Each of a felling head's three hydraulic cylinders needs a part that closes the barrel's mouth, guides and seals the 50 mm chromed rod, and stops the piston; that makes 450 a year. Measured outward from the piston's end position, the 90 mm bore runs to 27 mm, an M95×2 thread from 34 mm to the mouth at 56 mm, and a 12 mm oil port enters at 7 mm; on the shortest cylinder the rod's eye comes in to 109 mm. Pressure is 250 bar, the piston can press on the part with 159 kN, the rod arrives covered in sawdust, and owners change the seals themselves.

Cast iron from continuously cast hollow bar turns cleanly, and one chucking gives bore, grooves, land and thread a common axis.

The first 15 mm is only 70 mm in diameter. Its face stops the piston, and oil from the port can flow round it. Next comes a land with an O-ring, sealing in the bore ahead of the thread, so the thread stays dry. About 18 mm of thread engages. Counting half its cylinder, 159 kN gives some 60 MPa in shear.

Two guide tapes 60 mm apart carry the rod. The 50.4 mm bore stays clear of it, so iron never rubs on chrome. The rod seal sits between them, and a wiper in an open groove at the outer end can be levered out.

A 112 mm flange seats on the barrel's mouth. The tapered nose has a hole for a hook spanner, and the part ends at 102 mm, short of the rod's eye.

The model, in CadQuery:

```python
"""Gland. The rod runs on two guide rings and never touches the iron; the wiper's lip stands out of its open groove."""

import cadquery as cq

bore = 90
rod_d = 50
gland_stop, gland_land, gland_thread, gland_thread_d, gland_nose = 15, 18, 23, 95, (85, 76, 46)
fine_relief = (1.6, 4)
gland_shoulder = gland_stop + gland_land + gland_thread
gland_flange = (112, 4)
gland_hole = (86, 8)
gland_ring_z = gland_stop + 7
gland_groove = (85.1, 4)
gland_bore = 50.4
guide_t = 1.5
guide_width = 9.7
rod_guide_z = (6, 66)
rod_seal_z, rod_seal, wiper_z, wiper, wiper_mouth, seal_play = 28, (60, 8), 95, (58, 5), 55.5, 0.3  # ISO 6195 open wiper groove


def bore_at(start, d, depth):
    """A blind hole along -Y that ends in the drill's point."""
    profile = [(0, 0), (d / 2, 0), (d / 2, -depth), (0, -depth - 0.3 * d)]
    return cq.Workplane("XY", origin=start).polyline(profile).close().revolve(360, (0, 0), (0, 1))


rod_guide = (rod_d + 2 * guide_t, guide_width)
gland_grooves = [(rod_guide_z[0], rod_guide), (rod_seal_z, (rod_seal[0], rod_seal[1] + seal_play)), (rod_guide_z[1], rod_guide)]


def groove_corners(r, middle, size):
    """The groove of an O-ring, guide tape or rod seal, by its floor's diameter and its width."""
    d, width = size
    return [(r, middle - width / 2), (d / 2, middle - width / 2), (d / 2, middle + width / 2), (r, middle + width / 2)]


def relief_corners(r, shoulder):
    depth, width = fine_relief
    return [(r, shoulder - width), (r - depth, shoulder - width), (r - depth, shoulder)]


a, land, thread, (nose, tip, length) = gland_bore / 2, bore / 2 - 0.03, gland_thread_d / 2, gland_nose
thread_z, flange_top, end, wiper_top = gland_stop + gland_land, gland_shoulder + gland_flange[1], gland_shoulder + length, wiper_z + wiper[1]
mouth = [(wiper_mouth / 2, end), (wiper_mouth / 2, wiper_top), (wiper[0] / 2, wiper_top), (wiper[0] / 2, wiper_z), (a, wiper_z)]
grooves = [c for z, size in gland_grooves for c in groove_corners(a, z + size[1] / 2, size)]
profile = [
    (a + 1, 0), (35, 0), (35, gland_stop), (land - 0.8, gland_stop), (land, gland_stop + 1.5),
    *groove_corners(land, gland_ring_z, gland_groove),
    (land, thread_z), (thread - 1.5, thread_z), (thread, thread_z + 1.5),
    *relief_corners(thread, gland_shoulder),
    (gland_flange[0] / 2, gland_shoulder), (gland_flange[0] / 2, flange_top),
    (nose / 2, flange_top), (tip / 2, end), *mouth, *grooves[::-1], (a, 1),
]

piece = cq.Workplane("XZ").polyline(profile).close().revolve(360, (0, 0), (0, 1))
piece = piece.cut(bore_at((0, nose / 2, gland_hole[0]), gland_hole[1], gland_hole[1]))

result = piece
```
